Needed: the outermost rib of a drone's wing, 1,095 mm from the centreline. It keeps the section's shape ahead of the aileron. One in each wing, 120 a year.

The reference is the wing's own: y aft, z up, leading edge at y -183 and z 0, chord 276 mm, depth 39 mm. The skins' inner faces lie 1 mm inside that section, bond included. A seam strip fills the nose as far as y -175, and the aileron's frame begins at y 14. A 22 mm carbon spar passes at y -108, z 10.5. Three foam webs, 5 mm thick, cross from above at y -131, -88 and -48; each is slotted from below and keeps 6 mm of foam over the rib.

Mind the heat: the plastic skins are tied to the spar 495 mm further inboard. Over 30 °C they grow about 1.3 mm past it at this rib, and must be free to do so.

Air load is about 35 N at 3 g.

The rib belongs to the skins and not to the spar. It is bonded to both skins, and its spar hole is 22.3 mm for a 22 mm tube. The 0.3 mm of play carries lift into the spar and still lets the rib slide the 1.3 mm. Bonded, it would hold the skin back and invite a buckle on a hot day.

With 35 N to carry, I can take wood out: a 20 mm hole at y -70, a 13 mm hole at y -150, and a 28 x 12 mm slot behind them. Nearly 17 mm or more stays between the spar's hole and the holes beside it, about 11 mm between it and the nearest web notches, and about 7 mm above and below it.

The rib ends at 70% of the chord, about 4 mm ahead of the aileron's frame, and is cut back at the nose for the strip. Three notches, 5.3 mm wide and 6 mm deep, locate the foam webs.

Birch plywood, 3 mm thick, is laser-cut flat and varnished apart from its bonding edges.

CAD program (CadQuery, mm):

```python
"""Rib E."""

import cadquery as cq

GLUE = 0.1
SLIP = 0.3  # play of the sliding spar hole, on its diameter, and of the web notches, on their width
PLY = 3
ROOT_X = 135
WING = [(ROOT_X, -183, 177, 47, 0), (1225, -183, 82, 38, 0)]
CAMBER, FLAT_FROM, EDGE = 0.042, 0.17, 0.6  # shares of the chord; half the trailing edge
WING_WALL = 0.9
SPAR = (-108, 10.5)  # y and z in the wing
SPAR_TUBE = (22, 20)
JOINER_Y = -70
RIB_X = 1095
NOSE_STRIP = 8  # how far the strip behind the leading edge reaches aft
WEB_T = 5
WEB_NOTCH = 6
OUTER_WEBS = [-131, -88, -48]  # y of each web
WAY_Y, WAY_Z = -14, 12  # cable way through the ribs further inboard
INSIDE = WING_WALL + GLUE


def arcs(outline, points):
    for a, b, c in zip(points[::2], points[1::2], points[2::2]):
        if (b - a).cross((c - a).normalized()).Length > 0.002:
            outline = outline.threePointArc(b, c)
        else:
            outline = outline.lineTo(c.x, c.y)
    return outline


def station(rows, x):
    """The row of a straight-tapered panel at x."""
    share = (x - rows[0][0]) / (rows[1][0] - rows[0][0])
    return tuple(a + (b - a) * share for a, b in zip(*rows))


def foil_point(row, side, share, wall=0):
    """A point (y, z) of a four-digit NACA section, on its upper (1) or lower (-1) side, one wall inside."""
    _, lead, trail, depth, lift = row

    def at(s):
        if side < 0 and FLAT_FROM < s < 1:  # the wing's underside is flat
            return at(FLAT_FROM) + (at(1) - at(FLAT_FROM)) * ((s - FLAT_FROM) / (1 - FLAT_FROM))
        half = 5 * depth * (0.2969 * s ** 0.5 - 0.126 * s - 0.3516 * s ** 2 + 0.2843 * s ** 3 - 0.1036 * s ** 4) + EDGE * s
        mean = CAMBER * (trail - lead) * (s / 0.2 - (s / 0.4) ** 2 if s < 0.4 else (0.2 + 0.8 * s - s * s) / 0.36)
        return cq.Vector(lead + (trail - lead) * s, lift + mean + side * half)

    if not share:
        return at(0) + cq.Vector(wall, 0)
    along = (at(share) - at(share - 1e-7)).normalized()
    return at(share) + cq.Vector(along.y, -along.x) * (side * wall)


def notch_floor(y):
    """The height of the floor of a web's notch in the rib."""
    row = station(WING, RIB_X)
    foot, top = (foil_point(row, side, (y - row[1]) / (row[2] - row[1]), INSIDE).y for side in (-1, 1))
    return top - min(WEB_NOTCH, 0.4 * (top - foot))


row = station(WING, RIB_X + PLY / 2)
last = 0.7
upper, lower = ([foil_point(row, side, last * (k / 20) ** 2, INSIDE) for k in range(21)] for side in (1, -1))

outline = cq.Workplane("YZ", origin=(-PLY / 2, 0, 0)).moveTo(lower[0].x, lower[0].y)
outline = arcs(outline, lower).lineTo(upper[-1].x, upper[-1].y)
rib = arcs(outline, upper[::-1]).close().extrude(PLY)

rib = rib.moveTo(row[1] + NOSE_STRIP + 0.5 - 10, 0).rect(20, 60).cutBlind(PLY)  # for the nose strip

holes = [(SPAR, SPAR_TUBE[0] + SLIP), ((JOINER_Y, 10), 20), ((-150, 5), 13)]
for at, d in holes:
    rib = rib.moveTo(*at).circle(d / 2).cutBlind(PLY)

result = (
    rib
    .moveTo(WAY_Y - 12, WAY_Z - 2).slot2D(28, 12).cutBlind(PLY)  # only takes wood out of this rib; further inboard it is the cable way
    .pushPoints([(y, notch_floor(y) + 10) for y in OUTER_WEBS]).rect(WEB_T + SLIP, 20).cutBlind(PLY)
)
```
